Four M3 screws clamp a plastic gear housing to a motor that gets hot. Under steady pressure the warm plastic would creep and the screws would lose their grip. We need a piece for each screw that takes the clamping force instead.

The plastic flange is 4.5 mm thick and lies flat on the motor's aluminium face. Above it comes a lock washer, 3.1 mm inside and 5.6 mm outside, then the screw head. Preload is about 1 kN. The screw's centre is 4.2 mm from the flange's rounded corner and 3.8 mm from a round opening on the other side, and the plastic there must not split. The hole in the flange can be cut to suit.

The piece has to stay in the flange while the housing is handled before assembly. At four for each of 20,000 gearheads, we need 80,000 a year.

A metal sleeve exactly as long as the flange is thick, 4.5 mm, carries the force straight from washer to motor. The plastic is only held, not squeezed.

The bore is 3.4 mm, so the M3 screw passes freely. The outside is 4.82 mm, for a 4.8 mm hole. It lies well under the 5.6 mm washer and leaves about 1.8 mm of plastic toward the corner and 1.4 mm toward the opening. A thicker sleeve would eat into that.

With 0.1 mm chamfers, the end faces bear on a ring from 3.6 to 4.62 mm, or 6.6 mm². At 1 kN that is 152 MPa, which brass bears and warm plastic would not.

Brass C360 turns fast from bar, which suits 80,000 a year. The 0.02 mm press fit and a light knurl keep the sleeve in place during handling, without the hoop stress that could crack the flange.

CAD program (CadQuery, mm):

```python
"""Limiter. Sleeve in the rear flange: it bears the cap screw's preload, under which warm plastic would creep.

Drawn at the size of its blank, 4.82 across, without the knurl, whose crests measure 4.9 across and sink into the plastic.
"""

import cadquery as cq

PRESS_GRIP = 0.02
FLANGE_T = 4.5
LIMITER_D, CLEAR_HOLE_D = 4.8, 3.4  # the limiters' holes are reamed H7

bore = CLEAR_HOLE_D
outside = LIMITER_D + PRESS_GRIP
length = FLANGE_T
edge = 0.1

result = (
    cq.Workplane("XY")
    .circle(outside / 2)
    .circle(bore / 2)
    .extrude(length)
    .faces("|Z")
    .edges()
    .chamfer(edge)
)
```
